- Rear half of the clamp that holds a rivet gun on a robot's wrist.
- Datum: gun axis, x away from the robot's bracket, z = 0 at the top of the gun's neck.
- Gun: neck 32 mm across, from z = 0 to −30, above a 38 mm shoulder that pushes upward when the nose meets the work. The gun weighs 1.5 kg.
- Bracket: flat face at x = −28. Four M5 × 25 screws come through it at y = ±14, z = −7 and −23, and reach 10 mm beyond the face.
- Front half: a separate part, whose four M4 × 16 screws at y = ±20.5, z = −7 and −23 reach back to x = −8.
- One M3 hose clip on the right side.
- The gun must not turn under 23 N m about its axis.
- Workshop air with oil mist.
- 400 a year.

To grip the whole neck, the block is 30 mm high, so the gun's shoulder bears on its underside when the nose is pushed against the work. It is 52 wide and milled from 6061.

The half-round seat has the neck's diameter, and the block ends 0.5 mm short of the gun's axis. With the same gap on the front half, the screws squeeze the gun before the halves can meet.

Four M4 screws at 4 kN each press with 16 kN. Friction on both halves holds 2 × 16 000 × 0.15 × 0.016 = 77 N m, over three times what is asked. Their threads are 8.9 deep, and 2.5 mm of metal remains between them and the seat.

The rear face has four M5 threads, 11.6 deep, whose drilled ends stay 2.7 mm from the seat. The right side has an M3 thread for the hose clip. Both sides have a shallow recess, 8.5 × 15 mm, that is open toward the front half.

The model, in CadQuery:

```python
"""Gun clamp, drawn from the middle of the robot's flange: the gun's axis is at x = 70, y = 0, and the top of its neck at z = -98."""

import math
import cadquery as cq

PITCH = {3: 0.5, 4: 0.7, 5: 0.8}
TOOL_PLATE_X = 22
CLAMP_X, CLAMP_Y, CLAMP_TOP, CLAMP_H = 42, 26, -98, 30
GUN_X = 70
GUN_NECK = 32
LEFT, RIGHT = 1, -1


def tapped(face, d, depth):
    """Blind tapped holes into a face, at the points on its workplane."""
    r, core = d / 2, (d - PITCH[d]) / 2
    top, deep = 0.01, -(depth + 2.5 * PITCH[d])
    tip = deep - core * math.tan(math.radians(20))
    hole = (
        cq.Workplane("XZ")
        .polyline([(0, top), (r, top), (r, -depth), (core, -depth), (core, deep), (0, tip)])
        .close()
        .revolve(360, (0, 0), (0, 1))
        .val()
    )
    return face.eachpoint(lambda loc: hole.moved(loc), useLocalCoordinates=True)


CLAMP_Z = CLAMP_TOP - CLAMP_H / 2
ADAPTER_GRIP = CLAMP_X - TOOL_PLATE_X - 5
CLAMP_GRIP = 8.5

# Half of the gun's clamp
piece = (
    cq.Workplane("XY", origin=(0, 0, CLAMP_TOP - CLAMP_H))
    .polyline([(CLAMP_X, CLAMP_Y), (GUN_X - 0.5, CLAMP_Y), (GUN_X - 0.5, -CLAMP_Y), (CLAMP_X, -CLAMP_Y)])
    .close()
    .extrude(CLAMP_H)
)
neck = (
    cq.Workplane("XY", origin=(GUN_X, 0, CLAMP_TOP - CLAMP_H - 1))
    .circle(GUN_NECK / 2)
    .extrude(CLAMP_H + 2)
)
piece = piece.cut(neck)

# for M5 screws
adapter_face = cq.Workplane(cq.Plane((CLAMP_X, 0, CLAMP_Z), (0, -1, 0), (-1, 0, 0)))
piece = piece.cut(tapped(adapter_face.rarray(28, 16, 2, 2), 5, 25 - ADAPTER_GRIP + 2 * PITCH[5]))

# for M4 screws
clamp_face = cq.Workplane("YZ", origin=(GUN_X + 8 - CLAMP_GRIP, 0, CLAMP_Z))
piece = piece.cut(tapped(clamp_face.rarray(41, 16, 2, 2), 4, 16 - CLAMP_GRIP + 2 * PITCH[4]))

# recess in the side
for side in (LEFT, RIGHT):
    recess = (
        cq.Workplane("XY")
        .box(14, 1.5, 15)
        .edges("|Y")
        .fillet(2)
        .translate((GUN_X - 2, side * (CLAMP_Y - 1 + 1.5 / 2), CLAMP_TOP - 10.5))
    )
    piece = piece.cut(recess)

# for a hose clip
clip_face = cq.Workplane("XZ", origin=(CLAMP_X + 8, -CLAMP_Y, CLAMP_Z))
piece = piece.cut(tapped(clip_face.pushPoints([(0, 0)]), 3, 4))

result = piece
```
